An inflatable arm ends in a flat film tail, 420 mm wide and 0.05 mm thick, that is clamped to a frame. This part is the clamp's fixed half and carries the tail forward of the frame.

Datum: the middle of the arm's first hinge line, at the height of the film; y runs backward.
- The film lies on the part's top face from y = 4 mm and may fold 60° up or down at the hinge.
- An upper clamp bar sits on the film, with M5 screws at y = 19 mm, x = 0, ±95 and ±190 mm. Nothing may stand out below the film ahead of the frame by more than 15 mm.
- Behind, a crossbar 30 mm wide, centred at y = 85 mm, has its top face 8 mm below the film and an 8 mm slot for M6 nuts.
- The posts' inner faces are at x = ±210 mm.
- Force at the film edge: up to 28 N in any direction.
- Two a year, used indoors.

The crossbar's height fixes the thickness at 8 mm, and a plain bar of 100 x 8 mm 6061-T6 runs from 4 mm behind the hinge to 4 mm past the crossbar. It overhangs the crossbar by 66 mm. With 28 N at the edge the stress is 28 x 66 / (418 x 8² / 6) = 0.4 MPa, so no rib is needed.

Sawn to 418 mm, it leaves 1 mm to each post. The five M5 holes are tapped straight into the bar; 8 mm gives over nine turns of thread, and there are no nuts to hold beneath. Three 6.6 mm holes at 160 mm pitch take M6 screws into the crossbar's slot.

The film folds over the front top edge, so that edge is rounded to 2 mm. All holes have a 0.4 mm lead-in on the top face; at the clamp screws it keeps burrs off the film. Everything is on that face or goes through it, so one milling set-up does the drilling, tapping and rounding.

The model, in CadQuery:

```python
"""Lower jaw."""

import cadquery as cq

BAR = 30  # 30 x 30 slotted profile, slot 8, core for M8
GATE_W = 480
GATE_Y = 85  # behind the first hinge
CROSSBAR_L = GATE_W - 2 * BAR
CLEAR = {3: 3.4, 4: 4.5, 5: 5.5, 6: 6.6, 8: 9}
LEAD_IN = 0.4
JAW_T, JAW_FRONT, JAW_NOSE, LOWER_JAW_W, UPPER_JAW_W = 8, 4, 2, 100, 30  # root clamp
JAW_L = CROSSBAR_L - 2
CLAMP_HOLES = [(95 * k, JAW_FRONT + UPPER_JAW_W / 2) for k in range(-2, 3)]
JAW_HOLES = [(160 * k, GATE_Y) for k in range(-1, 2)]

result = (
    cq.Workplane("XY", origin=(0, JAW_FRONT, -JAW_T))
    .box(JAW_L, LOWER_JAW_W, JAW_T, centered=(True, False, False))
    .faces(">Z")
    .edges("<Y")
    .fillet(JAW_NOSE)  # the film folds over this edge
    .copyWorkplane(cq.Workplane("XY"))
    .pushPoints(CLAMP_HOLES)
    .cskHole(5, 5 + 2 * LEAD_IN, 90)
    .pushPoints(JAW_HOLES)
    .cskHole(CLEAR[6], CLEAR[6] + 2 * LEAD_IN, 90)
)
```
